This is the tapered shield round the gauze of a small brass lamp. It keeps draughts off and carries the cap. Heights are from its foot; angles run anticlockwise from above.

- The foot stands in a ring with a 51 mm bore. The ring has 1.8 mm rivet holes 3 mm up, at 0, 72, 144, 216 and 288 degrees.
- The cap rests on the top edge at 66 mm and laps 6 mm down outside. Its bore there narrows from 45.7 to 45.2 mm. Its 1.8 mm holes are 62.5 mm up, at 64, 136, 208, 280 and 352 degrees.
- A nameplate needs 1.8 mm holes 40 mm up, at -7 and 75 degrees.
- The gauze inside is 33 mm wide at the foot and 26 mm at 63 mm.
- Loads: 20 N of hanging pull, 3 N m of twist.
- Keep it light and cheap. 2,000 a year, with no forming dies.

A cone can be rolled from a flat sector, so no die is needed. I use 0.5 mm C260 brass sheet, laser-cut with all its holes. It weighs about 44 g; turning it from bar would start with over 1 kg.

The foot is 50.9 mm across and the top 45 mm, which gives 0.05 and 0.1 mm of room in ring and cap.

The seam is a lap of 18 degrees, about 7.5 mm, with three rivets at 14, 32 and 50 mm. These heights clear the cap. One edge tucks in under the other over the next 42 degrees, so the lap adds nothing to the outside diameter. Lap and tuck run from 221 to 281 degrees. The ring's rivets all miss them, and the cap's rivet at 280 degrees meets the tuck only where it has run out.

The twist shears the sheet with about 3000 / (2π x 22² x 0.5) = 2 MPa.

The part in CadQuery (millimetres):

```python
"""Bonnet. The sheet goes once round, tucks inward and ends as the inner lap.

Angles here run from +x; the brief's 0 degrees, a ring rivet hole, is at -115 here.
"""

from math import cos, radians, sin
import cadquery as cq

PILLARS = 5
PILLAR_TURN = -115
BONNET_D, BONNET_TOP_D, BONNET_H, SHEET_T = 50.9, 45, 66, 0.5
SEAM_TURN, LAP, TUCK = 124, 18, 42  # degrees; one edge tucks in under the other
LAP_GAP, SEAM_RIVETS = 0.05, (14, 32, 50)
PLATE_TURN, PLATE_Z, PLATE_RIVET_ARC = -81, 40, 82
RIVET_HOLE = 1.8
RING_RIVET_Z, CAP_RIVET_Z = 3, 62.5
CAP_RIVETS, CAP_RIVET_TURN = 5, -123
TAPER = (BONNET_D - BONNET_TOP_D) / 2 / BONNET_H
TUCK_IN = 2 * (SHEET_T + LAP_GAP) / BONNET_TOP_D  # as a share of the radius
PILLAR_TURNS = [PILLAR_TURN + 360 / PILLARS * k for k in range(PILLARS)]
CAP_RIVET_TURNS = [CAP_RIVET_TURN + 360 / CAP_RIVETS * k for k in range(CAP_RIVETS)]
PLATE_RIVET_TURNS = [PLATE_TURN + side * PLATE_RIVET_ARC / 2 for side in (-1, 1)]
BONNET_HOLES = ([(a, RING_RIVET_Z) for a in PILLAR_TURNS] + [(a, CAP_RIVET_Z) for a in CAP_RIVET_TURNS]
                + [(a, PLATE_Z) for a in PLATE_RIVET_TURNS] + [(SEAM_TURN - LAP / 2, z) for z in SEAM_RIVETS])


def polar(r, turn):
    return r * cos(radians(turn)), r * sin(radians(turn))


def radial(r, turn, z):
    """A place on a round wall, its z axis pointing outward."""
    return cq.Plane(origin=(*polar(r, turn), z), xDir=(0, 0, 1), normal=(*polar(1, turn), 0))


def bonnet_r(z):
    return BONNET_D / 2 - TAPER * z


arcs = [[(SEAM_TURN, 0), (SEAM_TURN - 180, 0), (SEAM_TURN + TUCK, 0)],
        [(SEAM_TURN + TUCK, 0), (SEAM_TURN + TUCK / 2, TUCK_IN / 2), (SEAM_TURN, TUCK_IN)],
        [(SEAM_TURN, TUCK_IN), (SEAM_TURN - LAP / 2, TUCK_IN), (SEAM_TURN - LAP, TUCK_IN)]]


def sheet_outline(wp, z):
    """The section of the sheet at height z, drawn on wp."""
    outer, inner = ([[polar(bonnet_r(z) * (1 - tucked) - t, turn) for turn, tucked in arc] for arc in arcs]
                    for t in (0, SHEET_T))
    wp = wp.moveTo(*outer[0][0])
    for _, middle, end in outer:
        wp = wp.threePointArc(middle, end)
    wp = wp.lineTo(*inner[-1][-1])
    for start, middle, _ in reversed(inner):
        wp = wp.threePointArc(middle, start)
    return wp.close()


bonnet = sheet_outline(cq.Workplane("XY"), 0)
bonnet = sheet_outline(bonnet.workplane(offset=BONNET_H), BONNET_H).loft(ruled=True)

for a, z in BONNET_HOLES:
    hole = cq.Workplane(radial(bonnet_r(z), a, z)).circle(RIVET_HOLE / 2).extrude(3 * SHEET_T, both=True)
    bonnet = bonnet.cut(hole)

result = bonnet
```
